- Locates a ball bearing along a brush-drive shaft. There is one beside each of the shaft's two bearings, on the side toward the other.
- Shaft: ground, 15.006 in diameter, with no shoulders.
- Bearing: 6902. Its inner ring is 19.2 across at the face; the outer ring must not be touched.
- One bearing lies 6 mm deep in a housing with a 28 bore. Screw heads stand 0.5 mm proud of that housing's face.
- The bearing is pressed onto the shaft up to this part. In use it sees little side force, as the shaft has 0.5 mm of end float.
- It must be settable anywhere along the shaft.
- Damp; 600 a year.

A plain shaft can be ground in one pass, so the shoulder becomes a separate ring. I turn it from 6061 bar, with a 15.1 bore that slides on freely.

Its nose is 19 across, just under the inner ring's 19.2, so it can't rub on the outer ring. That leaves a wall of only 1.95 mm, too thin for a thread. So the other end grows to 24, where an M4 set screw gets 4.45 mm.

The nose is 14 long. Of that, 6 mm disappear into the deeper housing, and the set screw still stands 12 mm clear of its face, where a key gets at it. The whole collar is 22 long, and the same piece serves both bearings.

CAD program (CadQuery, mm):

```python
"""Shaft collar."""

import cadquery as cq

LEAD_IN = 0.5
COLLAR = [(19, 14), (24, 8)], [(15.1, 22)]

(foot_d, foot_length), (head_d, _) = COLLAR[0]
bore_d, length = COLLAR[1][0]
foot_r, head_r, bore_r = foot_d / 2, head_d / 2, bore_d / 2

# The points (r, z) along turned steps, with a lead-in on each edge that stands out.
profile = [
    (bore_r + LEAD_IN, 0),
    (foot_r - LEAD_IN, 0),
    (foot_r, LEAD_IN),
    (foot_r, foot_length),
    (head_r - LEAD_IN, foot_length),
    (head_r, foot_length + LEAD_IN),
    (head_r, length - LEAD_IN),
    (head_r - LEAD_IN, length),
    (bore_r + LEAD_IN, length),
    (bore_r, length - LEAD_IN),
    (bore_r, LEAD_IN),
]

collar = cq.Workplane("XZ").polyline(profile).close().revolve(360, (0, 0, 0), (0, 1, 0))
drill = cq.Workplane("YZ", origin=(12, 0, 18)).circle(4 / 2).extrude(-6)

result = collar.cut(drill)
```
